Two clamps grip the tip of a drone's arm tube below its motor. This piece ties their lower ends together, so that neither can lean alone.

Datum: the motor's axis; u along the arm, v across.
- Each clamp presents a flat foot 38 mm wide and 6 mm long, centred at u = ±22.
- Their M3 threads are at (±22, ±15.5). The screws are 6 mm long and need at least 4 mm of thread.
- The motor is screwed on from below, so a hex key must reach four screws anywhere on circles from 19 to 30 mm.
- A hand may push 100 N sideways on its rim.
- It should weigh as little as possible, out at the end of the arm.

Outdoor use; 1,800 a year.

The load is small and level: 100 N over four screws is 25 N each, or about 46 N on each of the nearest two if the hand pushes across the arm at one end. A thin sheet will do, so this is phenolic laminate, 1.5 mm thick, routed and drilled. That thickness leaves 4.5 mm of each 6 mm screw in its thread.

One 36 mm opening leaves every motor circle uncovered from below, with 3 mm to spare beyond the largest, and it removes weight. The plate is basically a strip 39 mm wide and 52 mm long. With that opening, a plain strip would leave only 1.5 mm at each side. So it swells to 46 mm round the motor's axis, which leaves a 5 mm band, and 20 mm blends join the swell to the strip. The four holes are plain, 3.2 mm, because the threads are in the clamps.

The model, in build123d:

```python
"""Tip plate."""

from math import hypot
from build123d import *

M3_CLEAR = 3.2
TIP_PLATE_T = 1.5
TIP_W, TIP_END, TIP_BULGE_D, TIP_BLEND, TIP_CORNER = 39, 26, 46, 20, 1.5
TIP_OPENING_D = 36
CLAMP_U, CLAMP_V = 22, 15.5
CLAMP_US = (-CLAMP_U, CLAMP_U)
TIP_SCREWS = [(u, v) for u in CLAMP_US for v in (-CLAMP_V, CLAMP_V)]


def tip_outline(end):
    """A strip from the inboard clamp out to end, with a round swell about the motor's axis."""
    with BuildSketch() as outline:
        with Locations((-TIP_END, 0)):
            Rectangle(TIP_END + end, TIP_W, align=(Align.MIN, Align.CENTER))
        Circle(TIP_BULGE_D / 2)
        fillet([p for p in outline.vertices() if abs(hypot(p.X, p.Y) - TIP_BULGE_D / 2) < 0.01], TIP_BLEND)
        fillet([p for p in outline.vertices() if abs(abs(p.X) - TIP_END) < 0.01], TIP_CORNER)
    return outline.sketch


with BuildPart() as plate:
    extrude(tip_outline(TIP_END), TIP_PLATE_T)
    Hole(TIP_OPENING_D / 2)
    with Locations(*TIP_SCREWS):
        Hole(M3_CLEAR / 2)

result = plate.part
```
